This shaft carries and turns the camera head of a sewer crawler, endlessly, while the head's wires pass through it. From the housing's front face, rearward positive, it meets a hub of 12 mm bore at −18 to −1.5 with a set screw at −7, a 12 × 22 × 7 lip seal at −0.7 to 6.3, an O-ring at 8.2, pressed-on 6901 bearings (12 × 24 × 6 mm, inner ring 15.8 mm outside) with front faces at 10.5 and 25.5, and a gear of 12 mm bore at 35 to 45 with a set screw at 42.5; a sealed plug of 8.95 mm enters the front end as far as −13.5, its O-ring at −15.5, and from the rear slides a 6.8 mm wire tube whose 7 mm wide tang, at 45.5 to 49, the shaft must turn. Torque is 1.5 N m at most, an overturned crawler can put 92 N on the head at −48, sewage reaches the front seal, and 200 are needed a year.

The wire tube asks for a 7 mm bore, and the bearings for 12 mm outside, which leaves a wall of 2.5 mm. It is enough: 92 N at 61.5 mm from the front bearing is 5.7 N m, and the hollow section's 150 mm³ give 38 MPa.

The shaft is turned from 304 for the wet end. The seal's track is ground and hard-chromed, since 304 wears under a lip.

A 14.5 mm collar between the bearings sets their distance and stays under their inner rings. The bearing seats are 12.01 mm; the rest of the 12 mm length is 11.96 mm, so bearings, hub and gear slide on from the ends.

The front mouth is opened to 9 mm for 5 mm, with a chamfer that lets the plug's O-ring in uncut. Short flats at −7 and 42.5 take the set screws, so their burrs do not lock hub and gear on the shaft; 1.5 mm of wall remains there. The lip seal and the O-ring at 8.2 must pass over the front flat, and square ends, 1 mm deep, could cut them. So this flat rises to the full diameter over 3 mm at each end, a slope of 18°, and stops at −2, clear of the seal. The blunt edges that remain are polished, and thin tape covers the flat while the shaft goes in. A 7.2 mm slot, 3 mm deep, across the tail turns the tang.

The part in CadQuery (millimetres):

```python
"""Roll shaft. The plug seals in its mouth, and the slot in its tail turns the wire tube."""

import cadquery as cq

LEAD_IN = 0.5
AXLE_D = 12
JOURNAL = 12.01
TRACK_D = 11.96
B6901 = (12, 15.8, 24, 6)
ROLL_BEARINGS = (10.5, 25.5)
SHAFT_FRONT, SHAFT_REAR, SHAFT_BORE, SHAFT_COLLAR, SHAFT_FLAT = -18, 48, 7, 14.5, 5
GLAND_SEAT, SHAFT_SLOT = (9, 5), (7.2, 3)  # in the shaft's nose and tail: width, depth
GEAR_FACE = 5
GEAR_L = 10
GEAR_Z = 35
GEAR_SCREW = (GEAR_FACE + GEAR_L) / 2
HUB_GAP = 1.5
CLAMP_L = 11


def section_of(points):
    """Half the section of a round piece, from (radius, z)."""
    return cq.Workplane("XZ").polyline(points).close()


BLOCK_CLIP_Z = ROLL_BEARINGS[1] + B6901[3]
SHAFT_NOSE = [(AXLE_D / 2 - 0.9, SHAFT_FRONT), (TRACK_D / 2, SHAFT_FRONT + 1), (TRACK_D / 2, ROLL_BEARINGS[0] - 1), (JOURNAL / 2, ROLL_BEARINGS[0] - 0.5),
              (JOURNAL / 2, ROLL_BEARINGS[0] + B6901[3]), (SHAFT_COLLAR / 2, ROLL_BEARINGS[0] + B6901[3])]
SHAFT_TAIL = [(AXLE_D / 2 - LEAD_IN, SHAFT_REAR), (TRACK_D / 2, SHAFT_REAR - LEAD_IN), (TRACK_D / 2, BLOCK_CLIP_Z + 1),
              (JOURNAL / 2, BLOCK_CLIP_Z + 0.5), (JOURNAL / 2, ROLL_BEARINGS[1]), (SHAFT_COLLAR / 2, ROLL_BEARINGS[1])]
SHAFT_MOUTH = [(GLAND_SEAT[0] / 2 + 0.3, SHAFT_FRONT), (GLAND_SEAT[0] / 2, SHAFT_FRONT + 0.8), (GLAND_SEAT[0] / 2, SHAFT_FRONT + GLAND_SEAT[1]),
               (SHAFT_BORE / 2, SHAFT_FRONT + GLAND_SEAT[1] + 1)]
SHAFT_FLATS, SHAFT_FLAT_L = (-HUB_GAP - CLAMP_L / 2, GEAR_Z + GEAR_SCREW), 4
FLAT_RAMP = 3  # at each end of the front flat, so that lip seal and O-ring pass it uncut; its edges are polished
FRONT_FLAT = [(AXLE_D / 2, SHAFT_FLATS[0] - SHAFT_FLAT_L / 2 - FLAT_RAMP), (SHAFT_FLAT, SHAFT_FLATS[0] - SHAFT_FLAT_L / 2),
              (SHAFT_FLAT, SHAFT_FLATS[0] + SHAFT_FLAT_L / 2), (AXLE_D / 2, SHAFT_FLATS[0] + SHAFT_FLAT_L / 2 + FLAT_RAMP)]

front_flat = section_of(FRONT_FLAT).extrude(AXLE_D / 2, both=True)
rear_flat = (
    cq.Workplane("XY", origin=(SHAFT_FLAT, 0, SHAFT_FLATS[1]))
    .box(AXLE_D, AXLE_D, SHAFT_FLAT_L, centered=(False, True, True))
)
slot = (
    cq.Workplane("XY", origin=(0, 0, SHAFT_REAR - SHAFT_SLOT[1]))
    .box(SHAFT_SLOT[0], SHAFT_COLLAR, SHAFT_SLOT[1], centered=(True, True, False))
)

shaft = (
    section_of([*SHAFT_MOUTH[::-1], *SHAFT_NOSE, *SHAFT_TAIL[::-1], (SHAFT_BORE / 2, SHAFT_REAR)])
    .revolve(360, (0, 0, 0), (0, 1, 0))
    .cut(front_flat)
    .cut(rear_flat)
    .cut(slot)
)

result = shaft
```
